One shelf per robot, 20 a year, carries the low-current electronics inside the body, in air up to 53 °C. Datum: top centre of the cross tube under its rear. Positions are (forward, right) in mm.

M5 threads, 1 mm proud, hold it at (0, ±150) and (144, ±150). M4 screw pairs: 12 V converter (102, −156/−84), 5 V converter (44, −156/−84), amplifier (18, −68/4), steering driver (131, 20/100), receiver (93, 30/90), router (34, 23/97), fuse block (22/118, 136). The control board's pillars take M3 at (98 ± 50, −32 ± 35). Together they shed about 15 W.

A kit deck hangs behind. Its end face is at −14, with M5 screws 19 mm up at ±105, and brings 160 N in a bump. Modules must come off from above.

The shelf has to spread heat as well as carry, so it is 2 mm aluminium, left bare under the modules. It is laser cut and folded into a tray 172 × 336 mm.

The two folded edges differ because their jobs do. The front one is 15 mm and only stiffens the sheet. The rear one stands 28 mm tall and takes the kit deck's screws. Each screw brings 80 N, 45 mm inboard of a support: 3.6 N m, or 14 MPa in that lip alone.

The modules' holes are 5.4 mm, for M4 clinch nuts, so each module unscrews from above without a hand underneath. The deck's two holes take M5 clinch nuts, and the board's pillars get plain 3.4 mm holes. The four mounting holes are 6.6 mm for M5, to meet threads in a welded frame.

CAD program (build123d, mm):

```python
"""Control shelf.

x points to the robot's rear, y to its right, z up from the shelf's underside. The brief's datum, on top of the cross tube, lies at (-150, 0, -1).
"""

import math
from build123d import *

SIDES = (-1, 1)  # left, right


def tan(degrees):
    return math.tan(math.radians(degrees))


CLEAR = {3: 3.4, 4: 4.5, 5: 5.5, 6: 6.6, 8: 9, 10: 11}  # ISO 273 medium
CLINCH = {4: (5.4, 7.9, 2), 5: (6.4, 8.7, 2)}  # hole, body, height
WIDE_HOLE = 6.6  # for M5, across the scatter of folds and welds
RIVET_HEAD = 1
TUBE = 25
TUB_X = 27  # the middle of the frame's length
FRAME_L = 748
FRAME_Z1 = 383
END_X = (TUB_X - (FRAME_L - TUBE) / 2, TUB_X + (FRAME_L - TUBE) / 2)
BATTERY_X = -35
BAY_HALF = 115
CROSS_X = (END_X[0], BATTERY_X - BAY_HALF, BATTERY_X + BAY_HALF, END_X[1])  # the upper cross tubes
CROSS_SCREW_Y = 150
SHELF_LUG_X = (-294, 136)
SHELF_T = 2
SHELF_LIP = 15
SHELF_EDGE = 14
CONTROL_SHELF_HALF = 168
CONTROL_SHELF_X = (SHELF_LUG_X[0], CROSS_X[1])
SHELF_Z = FRAME_Z1 + RIVET_HEAD + SHELF_T  # top face
BAY_LIP = 28
DECK_T = 1.5
DECK_L = 2 * (BAY_HALF - SHELF_EDGE)
DECK_SCREW_Y, DECK_SCREW_Z = 105, 402
ON_CONTROL_SHELF = {
    "Converter 12 V": ((-252, -120), [(0, -36), (0, 36)]),
    "Converter 5 V": ((-194, -120), [(0, -36), (0, 36)]),
    "Amplifier": ((-168, -32), [(0, -36), (0, 36)]),
    "Steering driver": ((-281, 60), [(0, -40), (0, 40)]),
    "Receiver": ((-243, 60), [(0, -30), (0, 30)]),
    "Router": ((-184, 60), [(0, -37), (0, 37)]),
    "Fuse block": ((-220, 136), [(-48, 0), (48, 0)]),
}
BOARD_AT = (-248, -32)
BOARD_HOLES = (100, 70)


def spot(point, normal, x=None):
    """A place at point, with its z along normal."""
    return Location(Plane(point, x_dir=x, z_dir=normal))


def grid(pitch_x, pitch_y):
    return [(i * pitch_x / 2, j * pitch_y / 2) for i in SIDES for j in SIDES]


def holes(d, places, reach):
    """Round holes along each place's z, reach to either side of it."""
    with Locations(*places):
        Cylinder(d / 2, 2 * reach, mode=Mode.SUBTRACT)


def flat(plane, outline, t, rounded=(), radius=2):
    """Adds a flat of sheet on plane; the corners in rounded get a radius."""
    with BuildSketch(plane) as sheet:
        with BuildLine():
            Polyline(*outline, close=True)
        make_face()
        if rounded:
            fillet([sheet.vertices().sort_by_distance((*corner, 0))[0] for corner in rounded], radius)
    extrude(sheet.sketch, t, dir=plane.z_dir)


def bend(plane, half, t, angle, radius):
    """Adds a bend of that inside radius at the edge of a flat. plane: x leaves the flat, z goes through the metal, and a positive angle folds toward z. Gives the plane of the next flat."""
    centre = radius + t if angle > 0 else -radius
    with BuildSketch(Plane(plane.origin, x_dir=plane.y_dir, z_dir=plane.x_dir)) as section:
        Rectangle(2 * half, t, align=(Align.CENTER, Align.MIN))
    revolve(section.sketch, Axis(plane.from_local_coords((0, 0, centre)), plane.y_dir * (-1 if angle > 0 else 1)), abs(angle))
    return Plane(plane.location * Pos(0, 0, centre) * Rot(0, -angle, 0) * Pos(0, 0, -centre))


def folded(corners, t, origin=(0, 0), end_radius=2, radius=None, edge_break=0):
    """Adds a sheet folded about y, to an inside radius of t if none is given. corners: (x, z, half width) of its face; the metal lies to the right of the way along them."""
    radius, folds = radius or t, []
    points = [Vector(x - origin[0], 0, z - origin[1]) for x, z, _ in corners]
    ways = [(b - a).normalized() for a, b in zip(points, points[1:])]
    angles = [0, *(math.degrees(math.atan2(a.cross(b).Y, a.dot(b))) for a, b in zip(ways, ways[1:])), 0]
    setbacks = [(radius + t if angle > 0 else radius) * tan(abs(angle) / 2) for angle in angles]
    for k, way in enumerate(ways):
        plane = Plane(points[k] + way * setbacks[k], x_dir=way, z_dir=Vector(0, 1, 0).cross(way))
        run, a, b = (points[k + 1] - points[k]).length - setbacks[k] - setbacks[k + 1], corners[k][2], corners[k + 1][2]
        outline = [(0, -a), (run, -b), (run, b), (0, a)]
        free = [outline[0], outline[3]] * (k == 0) + outline[1:3] * (k == len(ways) - 1)
        flat(plane, outline, t, free, end_radius)
        if angles[k + 1]:
            folds.append((Plane(plane.location * Pos(run, 0, 0)), b, t, angles[k + 1], radius))
    if edge_break:  # along the flats' sides, and on round the two free ends
        chamfer(edges().filter_by(Axis.Y, reverse=True).filter_by(lambda edge: edge.length > 4 * t), edge_break)
    for fold in folds:
        bend(*fold)


def own(origin, places):
    """Places in the robot, seen from a panel whose own origin is the corner (x, z)."""
    return [Pos(-origin[0], 0, -origin[1]) * place for place in places]


DECK_SCREWS = [spot((BATTERY_X + k * (DECK_L / 2 - DECK_T), s * DECK_SCREW_Y, DECK_SCREW_Z), (-k, 0, 0)) for k in SIDES for s in SIDES]


def unit_screws(units, z):
    return [Pos(x + u, y + v, z) for (x, y), screws in units.values() for u, v in screws]


BOARD_POST_XY = [(BOARD_AT[0] + x, BOARD_AT[1] + y) for x, y in grid(*BOARD_HOLES)]
rows = CONTROL_SHELF_X
half = CONTROL_SHELF_HALF
units = ON_CONTROL_SHELF
deck_screws = DECK_SCREWS[:2]
pillars = BOARD_POST_XY

front, rear = rows[0] - SHELF_EDGE, rows[1] + SHELF_EDGE
front_lip, rear_lip = (BAY_LIP if row in CROSS_X else SHELF_LIP for row in rows)
with BuildPart() as tray:
    folded([(x, z, half) for x, z in ((rear, rear_lip), (rear, 0), (front, 0), (front, front_lip))], SHELF_T)
    holes(WIDE_HOLE, [(x, s * CROSS_SCREW_Y) for x in rows for s in SIDES], 2 * SHELF_T)
    holes(CLINCH[4][0], unit_screws(units, 0), 2 * SHELF_T)
    holes(CLINCH[5][0], own((0, SHELF_Z - SHELF_T), deck_screws), DECK_T + 2 * SHELF_T)
    if pillars:
        holes(CLEAR[3], pillars, 2 * SHELF_T)

result = tray.part
```
